Fitters thread the cables of a small robot arm through an opening in the back of its elbow. A cover must close it. Y runs left from the arm's mid-plane, Z up from the elbow pivot, in mm.

- The casting's back is flat, from z = 30 to 96 and y = -30 to 43. At the lower right, below z = 52, the flat runs on to y = -43 and about z = 20, under the stop pad. The opening spans y = -14 to 31, z = 46 to 81.
- M3 threads, 7.5 deep, at (6, 87) and (6, 39).
- A 16 mm rubber stop pad on the same face, centred at (-27, 35), must stay free.
- Another cover begins at y = -30.3.
- When the arm stretches, the upper arm passes close behind: at most 11 mm of height.
- It gets knocks from hands and transport, and comes off for service.
- 1,500 a year.

Nothing loads this cover but knocks, and 1,500 a year pays for a mould, so it is a 2 mm ABS shell. ABS takes knocks well and needs no paint.

The back is crowned, 10.5 mm high at z = 52 and about 4 mm at the top edge. That stays inside the 11 mm, and a curved wall is stiffer than a flat one. The outline fills the casting's face but leaves out the lower right corner, up to z = 48 and in to y = -17. This clears the stop pad by 2 mm at the side and 5 mm above.

Each screw sits in a well down to the rim, so its head presses on 2 mm of plastic lying on the casting and does not bend the crown. The wells are 6.6 mm wide for M3 cap heads. Walls and wells all taper along the one direction of pull, so the mould needs no slides.

The model, in FreeCAD:

```python
"""Elbow back cover."""

import math
import FreeCAD as App
import Part
from FreeCAD import Vector

COVER_WALL = 2
CLEAR = {3: 3.4, 4: 4.5, 5: 5.5, 6: 6.6, 8: 9}

ELBOW_HALF = 43
ELBOW_TOP = 96.5
ELBOW_BACK = -54
ELBOW_SEAM = -30
BACK_COVER = -64.5
BACK_COVER_LOW = 30
BACK_COVER_SCREWS = [(6, 87), (6, 39)]
BACK_COVER_NOTCH = (-17, 48)


def wire(points, level, grow=0):
    """The outline of a square-cornered polygon (y, z, fillet radius) at x = level, grown all round."""
    bends = []
    for before, (y, z, r), after in zip(points[-1:] + points[:-1], points, points[1:] + points[:1]):
        a = Vector(0, before[0] - y, before[1] - z).normalize()
        b = Vector(0, after[0] - y, after[1] - z).normalize()
        turn = b.cross(a).x  # 1 at an outer corner, -1 at an inner one
        middle = Vector(level, y, z) + (a + b) * r
        radius = r + turn * grow
        bends.append((middle - b * radius, middle - (a + b) * (radius / math.sqrt(2)), middle - a * radius))
    edges = []
    for three, following in zip(bends, bends[1:] + bends[:1]):
        edges.append(Part.Arc(*three).toShape())
        edges.append(Part.LineSegment(three[2], following[0]).toShape())
    return Part.Wire(edges)


def drafted(points, start, end, grow=0, draft=2):
    """A body that has its outline at the start and falls away from it."""
    fall = abs(end - start) * math.tan(math.radians(draft))
    return Part.makeLoft([wire(points, start, grow), wire(points, end, grow - fall)], True, True)


def back_cover_body(wall=0):
    low, high, (y, z) = BACK_COVER_LOW, ELBOW_TOP - 1, BACK_COVER_NOTCH
    outline = [(y, low, 4), (ELBOW_HALF, low, 4), (ELBOW_HALF, high, 4), (ELBOW_SEAM, high, 4), (ELBOW_SEAM, z, 4), (y, z, 2)]
    top = Vector(ELBOW_BACK - 4 + wall, -60, high + 1)
    bottom = Vector(BACK_COVER + 2.5 + wall, -60, low - 1)
    crown = Part.Arc(top, Vector(BACK_COVER + wall, -60, 52), bottom).toShape()
    sides = Part.makePolygon([
        bottom,
        Vector(ELBOW_BACK + wall, -60, low - 1),
        Vector(ELBOW_BACK + wall, -60, high + 1),
        top,
    ])
    body = Part.Face(Part.Wire([crown] + sides.Edges)).extrude(Vector(0, 120, 0))
    body = body.common(drafted(outline, ELBOW_BACK + 3, BACK_COVER - 3, grow=-wall, draft=2))
    back = min(body.Faces, key=lambda f: f.CenterOfMass.x)
    return body.makeFillet(2.8 - wall, back.Edges)


skin = back_cover_body()
room = back_cover_body(COVER_WALL)
way = Vector(-1, 0, 0)
rim = ELBOW_BACK
screws = BACK_COVER_SCREWS
slope = math.tan(math.radians(1))

for at in screws:
    room = room.cut(Part.makeCone(5, 5 + 40 * slope, 40, Vector(rim, *at), way))
cover = skin.cut(room)
for at in screws:
    head = Part.makeCone(3.3 + COVER_WALL * slope, 3.3 + 40 * slope, 40 - COVER_WALL, Vector(rim - COVER_WALL, *at), way)
    hole = Part.makeCylinder(CLEAR[3] / 2, 6, Vector(rim + 1, *at), way)
    cover = cover.cut(head).cut(hole)

result = cover
Part.show(result)
```
